A 25 kg battery stands on rails in a robot's sealed box, with its foot held between ribs. Something must keep its top from rocking when the robot stops hard.

Measured from the middle of the pack:

- A groove, 42 mm wide and 10 deep, crosses the pack's top from side to side
- M6 threads in the groove's floor at ±40 mm
- M6 threads in lugs on the box's walls at ±189 mm, level with the groove's floor
- Nothing, screw heads included, may rise above the pack's top
- It must pass an opening that reaches ±200 mm
- Hard stop: 0.8 g along the robot, square to the groove, so 196 N acting halfway up the pack
- Dealers remove it at each battery change
- 100 a year, indoors in the closed box

All four threads lie in one plane, so a flat strip is enough: 394 long, 40 wide and 3 thick, laser-cut from S235 and zinc plated. It lies in the groove with 1 mm a side. Strap and M6 cap head together stand 3 + 6 = 9 mm high, inside the 10 available.

The hard stop pushes across the strip in its own plane, where it is 40 mm deep. Half of the 196 N reaches the top. Each inner screw then passes on 49 N at 149 mm from the lug, 7.3 N m, and the section of 3 x 40² / 6 = 800 mm³ sees about 9 MPa.

Upward the strip is springy, and it would not carry the pack upside down. On the road the pack's own weight keeps it on the rails. The two inner holes are round, 6.6 mm across, so each screw has 0.3 mm either way. That suits the pack's own threads, but not the lugs: welded 378 mm apart, they can be 1 mm or more off, and two round holes together would take up only 0.6 mm. The strip might then not go on. So the two outer holes are slots, 6.6 mm wide and 10 long, along the strip. Each lug screw has 2 mm either way, and 3 mm of steel is left at the strip's end.

The part in OpenSCAD (millimetres):

```openscad
// Battery strap, drawn in the robot's coordinates: x toward the tail, z up from the ground.
//
// The pack's middle is at x = 259, y = 0, and the groove's floor at z = 360.

$fn = 96;

CLEAR_6 = 6.6;  // ISO 273 clearance hole for M6
WALL = 5;
FLOOR_Z = 110;
RAIL = 15;
LUG_HOLE_Y = 189;
TRAY_Y = 197;
BATTERY = [150, 344, 240];
BATTERY_X = 259;
STRAP_W = 40;
STRAP_R = 5;
STRAP_SINK = 10;
STRAP_SCREW_Y = 40;
LUG_SLOT_L = 10;  // overall, along the strip: the welded lugs can be 1 or more off
BRACKET_T = 3;

FLOOR_TOP = FLOOR_Z + WALL;
RAIL_TOP = FLOOR_TOP + RAIL;
STRAP_Z = RAIL_TOP + BATTERY[2] - STRAP_SINK;

module rounded_rectangle(size, r) {
    offset(r = r)
        square([size[0] - 2 * r, size[1] - 2 * r], center = true);
}

// A slot along y, of overall length l and width d
module slot(l, d) {
    hull()
        for (s = [-1, 1])
            translate([0, s * (l - d) / 2])
                circle(d = d);
}

module strap() {
    translate([BATTERY_X, 0, STRAP_Z])
        linear_extrude(height = BRACKET_T)
            difference() {
                rounded_rectangle([STRAP_W, 2 * TRAY_Y], STRAP_R);
                for (s = [-1, 1]) {
                    translate([0, s * LUG_HOLE_Y])
                        slot(LUG_SLOT_L, CLEAR_6);
                    translate([0, s * STRAP_SCREW_Y])
                        circle(d = CLEAR_6);
                }
            }
}

strap();
```
